- A flat strip with two uses on a toy robot: two form the bumper, two cover the rear rails. That makes 80,000 a year.
- Datum: the first hole, with the row running along x.
- As bumper it is held only at its ends, by pegs at x = 0 and 64. A second strip lies parallel, 12.8 mm away centre to centre.
- As cover it sits on six pegs at x = 0, 12.8, 25.6, 38.4, 51.2 and 64.
- All pegs are 3.1 mm long with a 3.87 mm split bead, made for 3.8 mm holes. None may stand out of the front.
- Other pieces may be pushed on at any place of the 6.4 mm grid, from either face.
- Worst load: 6.7 N at mid-length, square to the face, when the robot drives against a chair leg.
- Children handle it, indoors.

Thickness comes first: 3.4 mm hides a 3.1 mm peg with 0.3 mm to spare. A width of 12.7 mm leaves 0.1 mm between the two bumper strips, so they read as one face.

The chair leg then bends a span of 64 mm: 6.7 x 64 / 4 = 107 N mm. At a hole the section modulus is about 13.5 mm³, which gives 8 MPa, far below what ABS bears.

Eleven plain 3.8 mm holes on the grid serve both uses, so one mould makes all four pieces. The faces are sunk by 0.3 mm between a border and a ring round each hole, the same on both sides, so the strip has no wrong way round. It is moulded in ABS and parted at half thickness, with 1 degree of draft each way. The outer edges are rounded by 0.4 mm for small hands. The gate sits in one end.

The part in build123d (millimetres):

```python
"""Frame 11."""

from build123d import *

PITCH = 6.4
EDGE = 4.4  # from the last hole to the edge
HOLE, RING = 3.8, 5.8
RIM = 1.2
DRAFT = 1
FRAME_W, FRAME_T, FRAME_RECESS = 12.7, 3.4, 0.3


def slab(length, width, corner, z0, z1, inset=0, centre=(0, 0), edge=0):
    """A rounded box that has its full size at z0 and is drafted up to z1."""
    with BuildPart() as part:
        with BuildSketch(Plane.XY.offset(z0)):
            with Locations(centre):
                RectangleRounded(length - 2 * inset, width - 2 * inset, max(corner - inset, 0.6))
        extrude(amount=z1 - z0, taper=DRAFT)
        if edge:
            fillet(part.edges().group_by(Axis.Z)[-1], edge)
    return part.part


holes = 11

length, centre = (holes - 1) * PITCH + 2 * EDGE, ((holes - 1) * PITCH / 2, 0)
places = [(k * PITCH, 0) for k in range(holes)]
with BuildPart() as part:
    add(slab(length, FRAME_W, 1, 0, FRAME_T / 2, centre=centre, edge=0.4))
    with BuildSketch(Plane.XY.offset(FRAME_T / 2)):
        with Locations(centre):
            Rectangle(length - 2 * RIM, FRAME_W - 2.6 * RIM)
        with Locations(*places):
            Circle(RING / 2, mode=Mode.SUBTRACT)
    extrude(amount=-FRAME_RECESS, mode=Mode.SUBTRACT)
    mirror(about=Plane.XY)
    with Locations(*places):
        Hole(HOLE / 2)

result = part.part
```
